Job: carry a hanging camera unit and keep propeller vibration out of its picture. Four share 85 g.

1. At 80 Hz and above, no more than a quarter of the vibration may pass.
2. Loads reach 3 g, about 0.6 N each, in any direction.
3. It joins two parallel plates, each 1 mm thick and 5.2 mm apart face to face. Each has a 4.6 mm eye on the common centreline, with a 1 mm slit to the plate's edge.
4. Beyond the unit's plate is a pocket 2.2 mm deep, with its nearest wall 3.9 mm from the centreline.
5. Beyond the vehicle's plate there is either a flat deck, which leaves 6 mm of free depth, or a bracket with its edge 3.7 mm from the centreline.
6. It is fitted to the closed unit, by hand, from the vehicle's side, without loose fasteners.
7. Outdoor use, -10 to +50 C.
8. 80,000 a year.

To pass a quarter at 80 Hz, the unit must bounce below 80/√5 = 36 Hz, which means a sag of at least 0.2 mm. A solid silicone ball of this size would give about 86 Hz. I make it a hollow shell instead: 8.6 mm across, with a 0.7 mm wall in 30 Shore A silicone. The expected sag is 0.4 mm, or about 25 Hz, to be tested.

The shell sits between two necks, 4.7 mm in diameter for the 4.6 mm eyes and 1 mm long for the plates. A 7 mm lip, 1.4 mm high and rounded, buttons into the unit's plate. On the other side a 6.6 mm lip runs by a cone into a solid 4 mm stem. The stem is 5.3 mm long overall and gives fingers something to pull.

A 3 mm bore opens the hollow at the unit's end. The moulding core inside is 7.2 mm wide, so the bore must stretch 2.4 times to come off it, which soft silicone allows.

CAD program (build123d, mm):

```python
"""Damper, drawn upside down: the stem's free end, on the vehicle's side, lies at z = 0, and the unit's end is on top."""

import math
from functools import cache
from build123d import *

STEM_H = 5.3
PLATE_T = 1.0
BALL_H = 5.2
DAMPER_PLATE_Z = STEM_H + PLATE_T + BALL_H
BASE_Z = DAMPER_PLATE_Z + PLATE_T
EYE_D = 4.6
BALL_D, BALL_SEAT_D = 8.6, 6.4
LIP_D, LIP_H = 7, 1.4
STEM_D, STEM_CONE_H, STEM_LIP_D, STEM_LIP_H = 4, 1.3, 6.6, 0.5
DAMPER_BORE = 3
BALL_WALL = 0.7


@cache
def damper_body():
    """A ball between two necks; the stem pulls its lip through the mounting plate."""
    neck, low, high, top = EYE_D / 2 + 0.05, STEM_H + PLATE_T, DAMPER_PLATE_Z, BASE_Z + LIP_H
    with BuildPart() as body:
        with BuildSketch(Plane.XZ) as section:
            with BuildLine():
                Polyline((BALL_SEAT_D / 2, high), (neck, high), (neck, BASE_Z), (LIP_D / 2, BASE_Z), (LIP_D / 2, top), (0, top), (0, 0), (STEM_D / 2, 0),
                         (STEM_D / 2, STEM_H - STEM_CONE_H), (STEM_LIP_D / 2, STEM_H - STEM_LIP_H), (STEM_LIP_D / 2, STEM_H), (neck, STEM_H), (neck, low), (BALL_SEAT_D / 2, low))
                ThreePointArc((BALL_SEAT_D / 2, low), (BALL_D / 2, (low + high) / 2), (BALL_SEAT_D / 2, high))
            make_face()
            fillet(section.vertices().group_by(Axis.Y)[-1].sort_by(Axis.X)[-1], LIP_H / 2)
        revolve()
    return body.part


@cache
def damper_room():
    """The hollow that leaves the ball a thin shell."""
    middle, half, top = STEM_H + PLATE_T + BALL_H / 2, BALL_H / 2 - BALL_WALL, BASE_Z + LIP_H
    bulge = (BALL_D - BALL_SEAT_D) / 2
    arc = ((BALL_H / 2) ** 2 + bulge**2) / (2 * bulge) - BALL_WALL
    widest = BALL_D / 2 - BALL_WALL
    corner = widest - arc + math.sqrt(arc**2 - half**2)
    with BuildPart() as room:
        with BuildSketch(Plane.XZ):
            with BuildLine():
                Polyline((corner, middle + half), (DAMPER_BORE / 2, middle + half), (DAMPER_BORE / 2, top), (0, top), (0, STEM_H), (DAMPER_BORE / 2, STEM_H),
                         (DAMPER_BORE / 2, middle - half), (corner, middle - half))
                ThreePointArc((corner, middle - half), (widest, middle), (corner, middle + half))
            make_face()
        revolve()
    return room.part


body, room = damper_body(), damper_room()
with BuildPart() as damper:
    add(body)
    add(room, mode=Mode.SUBTRACT)

result = damper.part
```
